A brushless motor's shaft carries the magnet core, the sensor magnet and, overhung at the front, the sun gear of a planetary stage. z = 0 is the front end of the core; +z points to the gears.

- Core: bore 11 mm, z = -26 to 0, pushed on from the rear and stopped at z = 0.
- Sensor magnet: 3.5 mm long, z = -36.5 to -33, bore 10.05 mm with a flat 4.525 mm from the axis that sets its angle.
- Two bearings, 8 x 22 x 7, at z = 6 to 13 and -44.5 to -37.5.
- Sun gear: z = 15 to 24, bore 4 H6, root circle 8.2 mm, slid on from the front.
- Torque: 0.6 N m at the sun in a jam, both ways; speed 3,000 rpm.
- 5,000 a year.

Everything slides on from one end or the other, so the shaft steps down both ways from a 12 mm collar. The collar stops the core on one side and the front bearing on the other.

It is turned from heat-treated 42CrMo4. The core's land, the journals and the sun's seat are ground in one holding, so magnets and sun run true to the bearings. That holding is between centres, which would find no seat in plain ends. So each end has a 60° centre hole: 1 mm with a 2.12 mm mouth at the sun's end, 1.6 mm with a 3.35 mm mouth at the rear.

The sun's seat is too thin for a key, so friction drives it. At 4.015 to 4.020 mm it is 0.007 to 0.020 mm tight in the H6 bore. The loosest pair still holds about 2 N m at a friction of 0.08, against 0.6. Even if the 2.2 mm round the centre hole held nothing, about 1.5 N m would be left. The relief groove behind it, 3.7 mm across, is the weakest section: 16 x 600 / (π x 3.7³) = 60 MPa of shear.

The core's seat is 11.01 mm; a knurl by the collar, drawn smooth, drives the core. A flat 4.5 mm from the axis clocks the sensor magnet.

The model, in CadQuery:

```python
"""Rotor shaft. z = 0 is the collar's face that stops the core."""

import cadquery as cq

LEAD = 0.4  # lead-in chamfer of seats and spigots
REAR_T = 4.5
HOUSING_L = 48.5
FRONT_T = 6
COLLAR_T = 1
S_HOUSING = REAR_T
S_FRONT = S_HOUSING + HOUSING_L
S_RING = S_FRONT + FRONT_T + COLLAR_T
SUN_W, SUN_BORE, SUN_PROUD = 9, 4, 0.3
PLANET_W = 8
PLANET_PLAY = 0.2
GEAR_SPIGOT_L = 2
THRUST_T = 1
S_THRUST = S_RING + GEAR_SPIGOT_L
S_PLANET = S_THRUST + THRUST_T + PLANET_PLAY
S_SUN = S_PLANET + PLANET_W + SUN_PROUD - SUN_W
SEAT_OVER = 0.006  # k5
GROOVE_W, RELIEF_DEPTH = 1.1, 0.15
ROTOR_BEARING = (8, 22, 7)  # 608-2RS
FRONT_BEARING_AT = 0.5
REAR_FLOOR = 2
WAVE_H = 1
S_FRONT_BEARING = S_FRONT + FRONT_BEARING_AT
S_REAR_BEARING = REAR_FLOOR + WAVE_H
SHEET_T, SHEETS = 0.5, 50
STACK_L = SHEET_T * SHEETS  # length of the stator's stack of sheets, and of the magnets on the core
S_STACK = 21.5
S_STACK_END = S_STACK + STACK_L
CORE_BORE = 11
CORE_RIM_T = 1
CORE_PRESS = 0.01
SUN_PRESS = 0.015
SENSOR_SEAT_D, SENSOR_FLAT_AT, COLLAR_D = 10, 4.5, 12
SENSOR_RING_T = 3.5
S_SENSOR_RING = 11
FRONT_CENTRE, REAR_CENTRE = (1, 2.12, 1.9), (1.6, 3.35, 2.9)  # 60° centre holes: drill, mouth, and depth without the drill's point


def half_section(points):
    """A closed (radius, z) outline, to be revolved about z."""
    return cq.Workplane("XZ").polyline(points).close()


def shaft_contour(steps):
    """(radius, z) along a shaft of (diameter, end, chamfer) steps that run up from z = 0; each step's free edge is chamfered."""
    points, start = [], 0
    for d, end, edge in steps:
        points += [(d / 2, start), (d / 2, end - edge), (d / 2 - edge, end)]
        start = end
    return points


def reliefs(steps, *ground):
    """(diameter, start) of the groove that lets the wheel run out at the shoulder of each ground step."""
    return [(round(steps[k][0] - 2 * RELIEF_DEPTH, 1), steps[k - 1][1]) for k in ground]


def groove_section(d, start):
    return half_section([(d / 2, start), (d / 2 + 1, start), (d / 2 + 1, start + GROOVE_W), (d / 2, start + GROOVE_W)])


def centre_section(d, mouth, depth, end, way):
    """A 60° centre hole in the face at z = end, with a 120° point; way is 1 at the front end and -1 at the rear."""
    cone, point = (mouth - d) / 2 * 3 ** 0.5, d / 2 / 3 ** 0.5
    return half_section([(0, end), (mouth / 2, end), (d / 2, end - way * cone), (d / 2, end - way * depth), (0, end - way * (depth + point))])


S_COLLAR = S_STACK_END + CORE_RIM_T
JOURNAL_D = ROTOR_BEARING[0] + SEAT_OVER
ROTOR_FRONT_STEPS = [(COLLAR_D, S_FRONT_BEARING - S_COLLAR, 0.3), (JOURNAL_D, S_SUN - S_COLLAR, LEAD), (SUN_BORE + SUN_PRESS, S_SUN + SUN_W - S_COLLAR, LEAD)]
ROTOR_REAR_STEPS = [(CORE_BORE + CORE_PRESS, S_COLLAR - S_SENSOR_RING - SENSOR_RING_T, 0.3),
                    (SENSOR_SEAT_D, S_COLLAR - S_REAR_BEARING - ROTOR_BEARING[2], 0.3), (JOURNAL_D, S_COLLAR - S_REAR_BEARING, LEAD)]
ROTOR_FRONT_GROOVES = reliefs(ROTOR_FRONT_STEPS, 1, 2)
ROTOR_REAR_GROOVES = [(d, -start - GROOVE_W) for d, start in reliefs([(COLLAR_D, 0, 0), *ROTOR_REAR_STEPS], 1, 3)]

# the knurl on the core's seat is drawn smooth
front, rear = shaft_contour(ROTOR_FRONT_STEPS), [(r, -z) for r, z in reversed(shaft_contour(ROTOR_REAR_STEPS))]
shaft = half_section([(0, rear[0][1]), *rear, *front, (0, front[-1][1])]).revolve()
for d, start in ROTOR_FRONT_GROOVES + ROTOR_REAR_GROOVES:
    shaft = shaft.cut(groove_section(d, start).revolve(360, (0, 0, 0), (0, 1, 0)))
# the core's land, the journals and the sun's seat are ground between these centres
for size, end, way in ((FRONT_CENTRE, front[-1][1], 1), (REAR_CENTRE, rear[0][1], -1)):
    shaft = shaft.cut(centre_section(*size, end, way).revolve(360, (0, 0, 0), (0, 1, 0)))
# the flat clocks the sensor magnet, and the fixture in which the rotor's magnets are bonded
shaft = shaft.cut(
    cq.Workplane("XY", origin=(SENSOR_FLAT_AT, 0, -ROTOR_REAR_STEPS[0][1] - STACK_L))
    .box(SENSOR_SEAT_D, SENSOR_SEAT_D, STACK_L, centered=(False, True, False))
)

result = shaft
```
